A pool robot's axial impeller needs a tube round it that leads water in smoothly and carries it up to the outlet grille.

Datum: impeller axis, at the top of the three posts that carry the tube; Z up.

- Posts: 8 mm across, on a radius of 43 mm at 30, 150 and 270°, with pilots for 3.5 mm screws.
- Impeller: 55 mm across, between Z 16 and 32, at 2,770 rpm. It may touch nothing, even with a worn bearing.
- Inflow: about 250 L/min, from all sides below Z 0.
- Outlet collar in the shell: bore 62.6 mm from Z 34 up. The shell is lowered over the tube and may be lifted off again.
- Grille: opening 57 mm. Its sloping underside comes down to Z 40.2 at the tube's edge.
- Chlorinated or salt water; 20,000 a year.

Flow fixes this part more than force does, so I mould it in ABS, with a wall of 2.4 mm in the tube that thickens to about 3.2 mm in the mouth.

The bore matches the grille at 57 mm at the top and opens by 0.6 mm toward the foot, which is also the draft. Round the blades this leaves about 1.15 mm a side. That is room for some wear in the bearing without wasting much flow past the tips.

Water turns in from all sides, and a sharp lower edge would make it break away and narrow the stream. The foot therefore flares to 71 mm in a bell mouth of 9.5 mm radius.

The tube ends at Z 39, just under the grille. Outside it is about 62 mm across there, so it slips into the collar with 0.35 mm of play a side, and a small chamfer guides the shell on. The joint needs no seal or fastener.

Its height follows from the 1.2 mm that it leaves under the grille's lowest edge. The posts are part of the sealed box's cover, and the box and the shell both stand on the hull. Cover, box, hull, shell and tube are five mouldings, and at ±0.2 mm each in height they can take up 1.0 mm. A tube up to Z 40 would leave only 0.2 mm, and the shell might land on it before it is fully down. Ending at Z 39, the tube still has 5 mm in the collar.

Three lugs, 3 mm thick, reach out to the posts and stay clear of the mouth.

The part in build123d (millimetres):

```python
"""Pump duct. Z runs up the impeller's axis; the brief's Z 0, the top of the posts, is at Z 162 here."""

import math
from build123d import *

WALL = 3.0
CLEAR = 3.8
GRILLE_D = 57.0
DUCT_Z = (162.0, 201.0)  # the top stays 1.2 under the grille's lowest edge, for the mouldings' tolerances
DUCT_LUGS = [(43 * math.cos(a), 43 * math.sin(a)) for a in map(math.radians, (30, 150, 270))]

r, (foot, top) = GRILLE_D / 2, DUCT_Z
with BuildPart() as duct:
    with BuildSketch(Plane.XZ):
        with BuildLine():
            mouth = RadiusArc((r + 7, foot), (r + 0.3, foot + 9), 9.5)
            back = RadiusArc((r + 9.5, foot + WALL - 0.2), (r + 2.7, foot + 10), 7.5)
            Polyline(mouth @ 1, (r, top), (r + 1.9, top), (r + 2.4, top - 1), back @ 1)
            Polyline(mouth @ 0, (r + 9.5, foot), back @ 0)
        make_face()
    revolve(axis=Axis.Z)
    with BuildSketch(Plane.XY.offset(foot)):
        for x, y in DUCT_LUGS:
            SlotCenterPoint((x * 0.97, y * 0.97), (x, y), 11)
        Circle(r + 7.5, mode=Mode.SUBTRACT)
        with Locations(*DUCT_LUGS):
            Circle(CLEAR / 2, mode=Mode.SUBTRACT)
    extrude(amount=WALL)

result = duct.part
```
